This shaft brings a timing belt's drive into the strain wave gear of a robot joint. From its inner end, along the axis, it carries:

- 0 to 7 mm: ball bearing, 8 × 22 × 7
- 7 to 28 mm: the gear's wave generator, bore 9 mm, with a keyway for a 3 × 3 × 14 key
- 31 to 39 mm: ball bearing, 10 × 26 × 8
- 43 to 57 mm: belt pulley, bore 10 mm, with an M4 set screw at 50 mm

Both bearings' inner rings are to be tight on the shaft; their outer rings slide, and a spring washer behind the small one pushes the set together. The generator must not wander along the shaft. Peak torque is 0.7 N m and the belt pulls sideways with up to 100 N. Speed reaches 3,000 rpm, in grease at the gear and dry at the pulley. The generator goes on from the inner end, the pulley from the outer. We build 300 a year.

Since parts arrive from both ends, the shaft is thickest in between. A collar, 14 mm across, fills the gap from 28 to 31 mm: the generator stops against one side and the large bearing against the other. The small bearing then shuts the generator in, so no clip or spacer is needed.

The shaft is turned from both ends in C45 and then milled. Both bearing seats are 0.008 mm over size for a press fit. Beyond the large bearing the diameter drops to 9.97 mm, so the bearing slides up to its seat and the pulley goes on by hand.

The 0.7 N m reaches the generator through the key, in a pocket 1.8 mm deep, with about 155 N at the shaft's surface. The pulley needs only a set screw, on a flat 1 mm deep that runs out at the shaft's end.

Belt pull acts 15 mm from the bearing's middle: 100 × 15 / 98 mm³ = 15 MPa in the 10 mm journal, which plain C45 takes without hardening.

CAD program (CadQuery, mm):

```python
"""Input shaft, along z, with its inner end at z = 46."""

import cadquery as cq

SLIP = 0.015
SNUG = 0.004
TIGHT = 0.02  # the key's pocket is milled so much narrower than the key
PILOT_BEARING, INPUT_BEARING = (8, 22, 7), (10, 26, 8)
GEAR = dict(inset=1, shaft=9)
GEAR_AT = 52
GEAR_END = 77
CARRIER_NOSE = 88
PULLEY_AT = 89
PULLEY_W = 14
KEY, KEY_AT, KEY_DEPTH = (3, 14), 64, 1.8

PILOT_END = GEAR_AT + GEAR["inset"]
PILOT_AT = PILOT_END - PILOT_BEARING[2]


def input_shaft_profile(reach):
    pilot, seat, journal, end = PILOT_BEARING[0] / 2 + SNUG, GEAR["shaft"] / 2 - SLIP, INPUT_BEARING[0] / 2, PULLEY_AT + PULLEY_W + reach
    return [(0, PILOT_AT), (pilot, PILOT_AT), (pilot, PILOT_END), (seat, PILOT_END), (seat, GEAR_END - 3), (7, GEAR_END - 3), (7, GEAR_END + reach), (journal + SNUG, GEAR_END + reach),
            (journal + SNUG, CARRIER_NOSE - 2 + reach), (journal - SLIP, CARRIER_NOSE - 1 + reach), (journal - SLIP, end), (0, end)]


def flat(radius, start, end):
    """A flat on the +x side of a shaft, for a set screw or a D bore."""
    return cq.Workplane("XY", origin=(radius, 0, start)).box(5, 12, end - start, centered=(False, True, False))


def key_pocket(tight=0):
    return (
        cq.Workplane("YZ", origin=(GEAR["shaft"] / 2 - KEY_DEPTH, 0, KEY_AT))
        .slot2D(KEY[1], KEY[0] - tight, 90)
        .extrude(KEY[0])
    )


reach = 0

result = (
    cq.Workplane("XZ")
    .polyline(input_shaft_profile(reach))
    .close()
    .revolve(360, (0, 0, 0), (0, 1, 0))
    .faces("<Z or >Z")
    .edges()
    .chamfer(0.5)
    .cut(key_pocket(TIGHT))
    .cut(flat(INPUT_BEARING[0] / 2 - 1, PULLEY_AT + reach + 2, PULLEY_AT + PULLEY_W + reach))
)
```
